An arm spring on a worn frame is made stronger or weaker by moving its pivot along a slot in a crank. This part is that moving pivot. Datum: the slot's floor.

- T-slot: 16 mm wide up to 3 mm high, then 10.1 mm wide up to the crank's face at 7 mm.
- An M5 adjusting screw lies along the slot, 3.6 mm above the floor, and moves the part.
- Inward, the slot ends 7 mm from the pivot's centre at the lowest setting, with corners of 2.5 mm radius. Its wide part runs 1.2 mm further, with corners of 5 mm radius.
- Outward, a 3 mm pin standing 4 mm high must stop the part with the pivot's centre 6 mm from the pin's.
- The spring's eye is 5 mm thick, with an 8.1 mm hole; its lower face runs at 9.5 mm. A DIN 6799 clip for an 8 mm shaft holds it.
- Force: up to 1,000 N in any direction across the pivot.
- 400 a year.

The block follows the slot: a foot 15.6 mm wide and 2.9 high under a neck 10 mm wide. The neck has only 0.1 mm of play, so it guides; the foot is looser and only holds down. When the spring pushes across the slot, about 7 mm above the middle of the lips, the foot holds against some 1,000 × 7.15/12.8 = 560 N of tipping force. That, and an M5 thread with 2.5 mm of metal at each side, is why I choose 42CrMo4.

The block is 14 mm long, to use the 7 mm at the inner end. The neck's corners have the slot's own 2.5 mm radius. On the foot such corners would meet the 5 mm corners of the slot's wide part, and the block would stop 0.3 mm short of the lowest setting. So the foot's corners have 3.5 mm radius, which clears them by 0.17 mm. In its outer end a notch 2.5 mm deep takes the stop pin, so the travel ends in the right place without a shorter block.

The neck rises to 9.5 mm and carries the 7.97 mm pivot in one piece. At its root 1,000 N bends it with 53 MPa. A groove above the eye takes the clip.

Block and T are milled, the pivot turned, and the whole blackened.

CAD program (CadQuery, mm):

```python
"""Spring slider. The slot's floor is at z = 4; the pivot stands on the z axis, and x runs outward along the slot."""

import cadquery as cq

CLIPS = {6: (5, 11, 0.7), 8: (6, 12, 0.7), 10: (8, 16, 1), 12: (9, 18.5, 1.1)}  # DIN 6799 by shaft: groove, outside, thickness
LEAD = 0.4  # lead-in of bores and shafts
RUN = 0.03

ARCH_T = 10
RACE_L = 20.5
KEYED_HUB = 50  # from the middle of the wearer's shoulder out to the frame's inner face: room for the deltoid
HUB_FACE = KEYED_HUB + ARCH_T
CRANK_AT = HUB_FACE + RACE_L
STUD_SEAT = CRANK_AT + 8.5
STUD_D = 8
STUD_EYE = 5
STUD_COLLAR = (14, 5)
EYE_PLAY = 0.3
STUD_R = (STUD_D - RUN) / 2
CLIP_TIP = 1.5


def grooved_end(d, z):
    """The end of a pin, with the groove for a DIN 6799 clip that starts at z."""
    groove, _, t = CLIPS[d]
    r, back = (d - RUN) / 2, z + t + 0.1
    return [(r, z), (groove / 2, z), (groove / 2, back), (r, back), (r, back + CLIP_TIP - LEAD), (r - LEAD, back + CLIP_TIP)]


SLIDER_L = 14
SLIDER_NECK = 10
SLIDER_FOOT = 15.6
SLIDER_FOOT_T = 2.9
SLIDER_CORNER = 2.5
SLIDER_FOOT_CORNER = 3.5  # clears the 5 mm corners of the slot's wide part
SLIDE_FLOOR, SLIDER_TOP = 4, STUD_SEAT + STUD_COLLAR[1] - CRANK_AT
THROW_SCREW = 5
THROW_SCREW_AT = 7.6
NOTCH_FLOOR = 4.5
NOTCH_R = 2.2
SLIDER_CLIP = SLIDER_TOP + STUD_EYE + EYE_PLAY
SLIDER_PIN = [(STUD_R, SLIDER_TOP), *grooved_end(STUD_D, SLIDER_CLIP)]

foot = (
    cq.Workplane("XY", origin=(0, 0, SLIDE_FLOOR))
    .box(SLIDER_L, SLIDER_FOOT, SLIDER_FOOT_T, centered=(True, True, False))
    .edges("|Z")
    .fillet(SLIDER_FOOT_CORNER)
)
neck = (
    cq.Workplane("XY", origin=(0, 0, SLIDE_FLOOR))
    .box(SLIDER_L, SLIDER_NECK, SLIDER_TOP - SLIDE_FLOOR, centered=(True, True, False))
    .edges("|Z")
    .fillet(SLIDER_CORNER)
)
notch = (
    cq.Workplane("XY")
    .center((NOTCH_FLOOR + SLIDER_L) / 2, 0)
    .slot2D(SLIDER_L - NOTCH_FLOOR, 2 * NOTCH_R)
    .extrude(SLIDER_TOP)
)
pin = (
    cq.Workplane("XZ")
    .polyline([(0, SLIDER_TOP), *SLIDER_PIN, (0, SLIDER_PIN[-1][1])])
    .close()
    .revolve(360, (0, 0, 0), (0, 1, 0))
)
screw_hole = (
    cq.Workplane("YZ", origin=(-SLIDER_L / 2, 0, THROW_SCREW_AT))
    .circle(THROW_SCREW / 2)
    .extrude(SLIDER_L)
)

result = foot.union(neck).cut(notch).union(pin).cut(screw_hole)
```
